Please design the housing between two cover plates of a gearbox, 47 mm apart. Measure z from the first plate and u along the line of shafts, in mm: output at u 0, layshaft at 33.45, motor at 75.45.

- Output gear: 51 diameter, z 2 to 22. Its shaft ends in a 608 bearing (22 x 7) at z 25 to 32, which this part holds.
- Layshaft: teeth of 21.9 diameter, z 1.5 to 22.5, then a 15 collar. Its bearings sit in the plates.
- Change gears: up to 72 diameter on the layshaft and 23 on the motor, z 35.5 to 45.
- First plate: M4 clearance holes at (14, ±30) and (38, ±19), 3 mm dowels at (22, ±22.5).
- Second plate: the same at (-3, ±21) and (55, ±37), dowels at (70, ±26). It carries the motor, 50 in diameter.

A floor lies 29.7 below the output axis, and the line of shafts rises from there at 30 degrees. Torque is up to 10 N m. The case holds grease in a wet hull. 500 a year.

Centres and bearings must hold to hundredths, and 500 a year don't pay for a casting tool. So the case is milled from 6061 aluminium, in two set-ups.

Each pair of gears gets its own chamber. From the first plate's side, bores of 53.5 and 25 mm go 25 deep. From the other side, 74 and 25 mm go 12.5 deep and take either set of change gears. The 9.5 mm floor left between them holds the 608 in a seat 7 deep, with a 17 mm relief behind it so that the inner ring runs free. The layshaft passes through a second 17 mm hole.

The bearing seat and the first plate's dowel holes are cut from the same side, which lines up both bearings of the output shaft.

The outline is drawn taut round the chambers, the screw bosses and the motor, and its radius of 29.5 mm at the output just clears the floor. Under the motor's pinion the block would be solid, so a 40 mm pocket, 28 deep, takes out weight and leaves 6.5 mm.

The model, in OpenSCAD:

```openscad
// Gear case. The slow pair runs in the chamber that faces the first plate (z = 0), the change gears in the one that faces the motor.

$fn = 180;
eps = 0.01;

LEAD_IN = 0.5;
B608 = [8, 22, 7];
FIRST = [1, 14, 70];  // module, pinion, wheel: 13.3 to 1; a first pair of 21 and 63 gives 8 to 1
SECOND = [1.5, 12, 32];
SHIFT = 0.3;
LAY_U = SECOND[0] * ((SECOND[1] + SECOND[2]) / 2 + SHIFT);
MOTOR_U = LAY_U + FIRST[0] * (FIRST[1] + FIRST[2]) / 2;
CASE_T = 47;
SLOW_ROOM = 25;  // depths of the two gear chambers
FAST_ROOM = 12.5;
SLOW_CHAMBER = [[0, 53.5], [LAY_U, 25]];  // [u, diameter]
FAST_CHAMBER = [[LAY_U, 74], [MOTOR_U, 25]];  // it takes either first pair
LIGHTENING = [74, 40, 28];  // u, diameter, depth
RING_RELIEF = [17, 1];  // keeps the inner rings clear of the seats' floors
CASE_SCREWS = [[14, -30], [38, -19], [38, 19], [14, 30]];
CASE_DOWELS = [[22, 22.5], [22, -22.5]];
COVER_PLATE_SCREWS = [[-3, 21], [-3, -21], [55, 37], [55, -37]];
COVER_PLATE_DOWELS = [[70, 26], [70, -26]];
CASE_R = 29.5;
FAST_R = 40.5;
BOSS_R = 6.5;
M4 = [4, 3.3];  // thread and drill diameters
CASE_THREAD = 9;
CASE_DRILL = 12;
DOWEL = [3, 12];
DOWEL_HOLE = 7;
DOWEL_PRESS = 0.02;
SEAT_608 = [B608[1] - 0.02, B608[2]];  // N7 seat
MOTOR_D = 50;


// Holes that go up from z = 0, depth deep.
module holes(spots, diameter, depth) {
    for (spot = spots)
        translate([spot[0], spot[1], -eps])
            cylinder(d = diameter, h = depth + eps);
}

// Blind M4 holes.
module tapped(spots, thread, drilled) {
    holes(spots, M4[0], thread);
    holes(spots, M4[1], drilled);
}

// A stepped bore, as [diameter, depth] pairs, with a chamfered mouth.
module bored(spot, steps) {
    for (step = steps)
        holes([spot], step[0], step[1]);
    mouth = steps[0][0] / 2;
    translate([spot[0], spot[1], -eps])
        cylinder(r1 = mouth + LEAD_IN + eps, r2 = mouth - 0.1, h = LEAD_IN + 0.1 + eps);
}

module case_outline() {
    hull() {
        circle(CASE_R);
        translate([LAY_U, 0]) circle(FAST_R);
        for (i = [2, 3])
            translate(COVER_PLATE_SCREWS[i]) circle(BOSS_R);
        translate([MOTOR_U, 0]) circle(MOTOR_D / 2 + 1);
    }
}

// Places cutters on the motor's side, pointing into the case.
module motor_side() {
    translate([0, 0, CASE_T]) mirror([0, 0, 1]) children();
}

difference() {
    linear_extrude(CASE_T) case_outline();

    for (c = SLOW_CHAMBER)
        holes([[c[0], 0]], c[1], SLOW_ROOM);
    motor_side()
        for (c = FAST_CHAMBER)
            holes([[c[0], 0]], c[1], FAST_ROOM);
    holes([[LIGHTENING[0], 0]], LIGHTENING[1], LIGHTENING[2]);

    translate([0, 0, SLOW_ROOM])
        bored([0, 0], [SEAT_608, [RING_RELIEF[0], B608[2] + RING_RELIEF[1]]]);
    holes([[LAY_U, 0]], RING_RELIEF[0], CASE_T);

    tapped(CASE_SCREWS, CASE_THREAD, CASE_DRILL);
    holes(CASE_DOWELS, DOWEL[0] - DOWEL_PRESS, DOWEL_HOLE);
    motor_side() {
        tapped(COVER_PLATE_SCREWS, CASE_THREAD, CASE_DRILL);
        holes(COVER_PLATE_DOWELS, DOWEL[0] - DOWEL_PRESS, DOWEL_HOLE);
    }
}
```
